Inside a 1,190 mm optical post there has to be something for M10 bolts to pull against, at any height, so that feet and instrument brackets can be clamped on and set up or down. The post's channel is 84 mm wide inside, with 3 mm lips that leave a 50 mm opening and bends of 3 mm inside radius; the plates outside are 5 or 6 mm thick, the feet with three holes at 60 mm pitch and the brackets with two holes 120 mm apart. Allow 2 kN of pull on each bolt, since the laser must not shift when somebody leans on the post; 600 a year, for stores down to -30 °C.

One bar serves feet and brackets alike: three M10 threads at 60 mm pitch, of which a bracket uses the outer two. It is sawn from S235 flat bar, 160 mm long, then rebated along both edges and tapped.

At 75 mm wide it slides freely in the 84 mm channel and reaches 12.5 mm behind each lip, still on the flat before the bend. The rebates leave a rib 48 mm wide that stands in the 50 mm opening. The rib keeps the bar from turning while a bolt is tightened, and it catches the outer plate if the bolts bow it in between the lips.

The rib is 2.5 mm high against lips of 3 mm. That gap matters: the bolts must squeeze the lips, not the rib, or the joint does not grip. A gap of 0.2 mm would be too little: hot-rolled 3 mm sheet may be thinner by 0.2 mm or slightly more, which would leave no gap, and a foot or bracket could then slip with its bolts tight. With rebates 2.5 mm deep the gap is 0.5 mm, and the thinnest sheet still leaves more than 0.2 mm of it. Through the rib the bar is 15 mm thick, which gives an M10 thread ample depth for 2 kN.

The part in CadQuery (millimetres):

```python
"""Post clamp bar."""

import cadquery as cq

POST_T = 3
CLAMP_PITCH = 60
CLAMP_BAR, CLAMP_RIB = (75, 15, 160), (48, POST_T - 0.5)  # its rib lies between the channel's lips, and below their face even in thin sheet

w, t, length = CLAMP_BAR
result = (
    cq.Workplane("XY")
    .box(*CLAMP_BAR)
    .faces(">Y")
    .workplane(origin=(0, 0, 0))
    .rarray(w + CLAMP_RIB[0], 1, 2, 1)
    .rect(w, 2 * length)
    .cutBlind(-CLAMP_RIB[1])
    .faces("<Y")
    .workplane(origin=(0, 0, 0))
    .rarray(1, CLAMP_PITCH, 1, 3)
    .hole(10)
)
```
